- Job: the front skin of a panel instrument. It covers five keys, two displays and seven lamps without any opening, and is wiped with a damp cloth.
- It lies on a flat front plate, 45.6 mm square with 0.6 mm corners, inside a 45.8 mm recess.
- Switches (x right, y up from the plate's centre): x = -15.75, -5.25, 5.25 and 15.75 at y = -17, and one at (-15.75, -4.3).
- Each switch stem is 2.5 mm across, stands 0.1 mm above the plate at rest and moves 0.2 mm.
- Round each stem the plate has a well, 9.6 mm wide and 0.2 mm deep.
- Displays and lamps must be seen through it.
- Fingers press it; the user should feel where the keys are.

A single film with no cut-outs leaves nothing for water to enter round keys or displays. I use clear polyester, 0.28 mm thick, embossed hot over a plate and then trimmed to 45.6 mm square, 0.1 mm inside the recess on each side.

Each key is a shallow dome, 7 mm across and 0.2 mm high, which a finger can find. Its underside rests 0.1 mm above the switch stem, so the film does not hold the switch down. A press moves it 0.1 mm to the stem and 0.2 mm with it. The film then lies 0.1 mm below the plate's face, still clear of the well's floor.

The dome is narrower than the 9.6 mm well. That leaves a flat ring 1.3 mm wide which can flex too, provided the adhesive is kept off the wells. The force to press a key, about 8 N by estimate, has to be tested.

The part in OpenSCAD (millimetres):

```openscad
// Face sheet.

$fn = 96;

FACE = 45.6;
SHEET = 0.28;
KEY_PITCH = 10.5;
KEY_D = 7;
EMBOSS = 0.2;
KEYS = concat([for (k = [0:3]) [KEY_PITCH * (k - 1.5), -17]], [[-1.5 * KEY_PITCH, -4.3]]);

CORNER_R = 0.6;
DOME_R = (pow(KEY_D / 2, 2) + pow(EMBOSS, 2)) / (2 * EMBOSS);  // sphere radius of a key dome
DOME_STEPS = 24;
eps = 0.01;

// Spherical cap on z = 0, with a short skirt below it for overlap
module dome() {
    rotate_extrude()
        polygon(concat(
            [[0, -eps], [KEY_D / 2, -eps]],
            [for (i = [DOME_STEPS:-1:0])
                let (x = KEY_D / 2 * i / DOME_STEPS)
                [x, sqrt(DOME_R * DOME_R - x * x) - DOME_R + EMBOSS]]
        ));
}

module domes(z) {
    for (key = KEYS)
        translate([key[0], key[1], z])
            dome();
}

difference() {
    union() {
        linear_extrude(SHEET)
            offset(r = CORNER_R)
                square(FACE - 2 * CORNER_R, center = true);
        domes(SHEET);
    }
    domes(0);
}
```
